- Joins a nylon omni wheel to a gearmotor's shaft.
- Datum: the wheel's middle plane; positive toward the motor.
- Shaft: 6 mm, with a flat 2.5 mm from its axis. It ends at +2.4 mm; the flat runs from there to +17.4. The gearbox's boss starts at +18.4.
- Wheel: two webs, together from -3 to +3 mm, with 12 mm bores and six 4.5 mm holes on a 19 mm radius. A recess 49.8 mm across surrounds the motor-side web.
- Tools reach in from the rim only above +13 mm, and up to +16 mm only at eight places 45 degrees apart, one of them 11.25 degrees clockwise from a wheel hole, seen from the motor.
- Load: 110 N at the floor, up to 7.5 mm either side of the datum; 1.6 N m.
- 1,200 a year; the wheel must come off again.

The part is round about one axis, so it is turned from 6061-T6 bar and then cross-drilled.

Grip on the shaft comes first. The boss runs to +18 mm, 0.4 mm short of the gearbox, and so holds 15.6 mm of shaft. Two M4 set screws sit 90 degrees apart at +14 mm, inside the tool's band. One bears on the flat, so the hub can't turn on the shaft; the other takes up the play sideways. The 22 mm boss gives each 8 mm of thread. Because 90 is twice 45, both line up with tool openings when the hub is fitted the right way round.

Toward the wheel, a 48 mm flange, 4 mm thick, sits in the recess. An 11.8 mm spigot centres both webs. Six 4.5 mm holes match the wheel's, and three screws are enough: 1.6 N m over three at 19 mm is 28 N each.

CAD program (build123d, mm):

```python
"""Hub."""

from build123d import *

CLEAR = {2.2: 2.4, 3: 3.4, 4: 4.5, 5: 5.5}
ROLLERS = 8  # in each row
ROLLER_STEP = 360 / ROLLERS
WEB_T = 3
FLANGE_D, FLANGE_T = 48, 4
BOSS_D, BOSS_END = 22, 18
SPIGOT_D = 11.8
HUB_BOLT_R, HUB_HOLES, HUB_BOLT_TURN = 19, 6, ROLLER_STEP / 4
SET_SCREW_Z, SET_SCREW_ANGLES = 14, (0, 90)
HUB_CHAMFER = 0.5
SHAFT_D = 6
ON_FLOOR = (Align.CENTER, Align.CENTER, Align.MIN)

c, seat, shoulder = HUB_CHAMFER, WEB_T, WEB_T + FLANGE_T
bore, spigot, flange, boss = SHAFT_D / 2, SPIGOT_D / 2, FLANGE_D / 2, BOSS_D / 2
with BuildPart() as hub:
    with BuildSketch(Plane.XZ):
        Polygon((bore, -seat + c), (bore + c, -seat), (spigot - c, -seat), (spigot, -seat + c), (spigot, seat), (flange - c, seat), (flange, seat + c), (flange, shoulder - c), (flange - c, shoulder),
                (boss, shoulder), (boss, BOSS_END - c), (boss - c, BOSS_END), (bore + c, BOSS_END), (bore, BOSS_END - c), align=None)
    revolve(axis=Axis.Z)
    with PolarLocations(HUB_BOLT_R, HUB_HOLES, HUB_BOLT_TURN):
        Hole(CLEAR[4] / 2)
    with Locations([Rot(0, 0, a) * Pos(0, 0, SET_SCREW_Z) * Rot(0, 90, 0) for a in SET_SCREW_ANGLES]):
        Cylinder(2, BOSS_D, align=ON_FLOOR, mode=Mode.SUBTRACT)

result = hub.part
```
